This part holds the left end of a car radio's removable front and lets go when a button is pressed. Taking heights from the button's axis and depths from the rear face of the fixed panel's floor, it must catch the lower edge of a 2 mm wide slot in the front's back shell, at height 13.9 mm and 2.3 to 3.9 mm forward; it passes through the panel's floor at heights 14.0 to 18.8 mm, and a steel ear closes its space 4.7 mm behind the floor. The button's stem ends in a cone of 35 degrees half angle, 1 mm across at its tip, which starts 0.5 mm behind the floor and moves 2.6 mm further back; a spring of 3.4 mm outside and 2.8 mm inside diameter pushes the part down with 1.1 N from height 20.5 mm, a plunger loads the catch with up to 5 N, the front must click in unaided, and 200,000 are needed a year.

Everything this part does happens in one plane, so it is a flat blank standing on edge, stamped from 1 mm galvanised steel with no bends. The body is 4.5 mm deep, which leaves 0.1 mm to the floor and to the ear.

The nose reaches 0.9 mm under the shell's edge. The foot has a ramp parallel to the button's cone, so after 0.12 mm of slack a 2.6 mm push lifts the latch 2.6 x tan 35° - 0.12 = 1.7 mm, and the nose comes clear by 0.8 mm. Its front slopes at 40 degrees, so the incoming shell pushes the latch up by itself.

The hook's stem is 3 mm wide. With 5 N acting about 2 mm off its centre, bending is 10 / 1.5 = 7 MPa, so plain strip is enough. A 2.1 mm wide spigot, 5 mm long, keeps the spring in place.

The part in FreeCAD (millimetres):

```python
"""Latch. Stands on edge behind the panel's floor.

x runs up, from 17.5 above the button's axis; y runs forward, from 1.5 in front of the floor's rear face.
"""

from math import radians, tan
import FreeCAD as App
import Part
from FreeCAD import Vector

FRONT = 6.2
SEAM = 2.4
ROW = -17.5
LATCH_T = 1
LATCH_HOOK = -3.5
LATCH_SEAT = 3
LATCH_RAMP = 35
LATCH_Z = -(FRONT + 1.5) / 2

front, back, seat, hook = LATCH_Z + 2.25, LATCH_Z - 2.25, LATCH_SEAT, LATCH_HOOK
foot = ROW + 0.9 - 3.6 * tan(radians(LATCH_RAMP))


def plate(points):
    outline = Part.makePolygon([Vector(x, y, -LATCH_T / 2) for x, y in points + points[:1]])
    return Part.Face(outline).extrude(Vector(0, 0, LATCH_T))


def upright_edges(solid):
    return [e for e in solid.Edges if abs(e.tangentAt(e.FirstParameter).z) > 0.99]


bar = plate([(ROW + 0.9, front), (seat, front), (seat, back), (foot, back), (foot, front - 3.6)])
bar = bar.makeFillet(0.5, [e for e in upright_edges(bar) if e.CenterOfMass.y < back + 0.01])

pad = Part.makeBox(6, 2.1, LATCH_T, Vector(seat + 2 - 6 / 2, LATCH_Z - 2.1 / 2, -LATCH_T / 2))
pad = pad.makeFillet(0.5, upright_edges(pad))

# A nose of 40 degrees lets the face click in
nose = plate([
    (hook, front),
    (hook, SEAM + 0.1),
    (hook - 1, SEAM + 0.1),
    (hook - 1, SEAM + 0.4),
    (hook + 0.5, SEAM + 2.2),
    (hook + 3, SEAM + 2.2),
    (hook + 3, front),
])
nose = nose.makeFillet(0.5, [
    e for e in upright_edges(nose)
    if e.CenterOfMass.x > hook + 2.99 and e.CenterOfMass.y > SEAM + 2.19
])

result = bar.fuse([pad, nose]).removeSplitter()
Part.show(result)
```
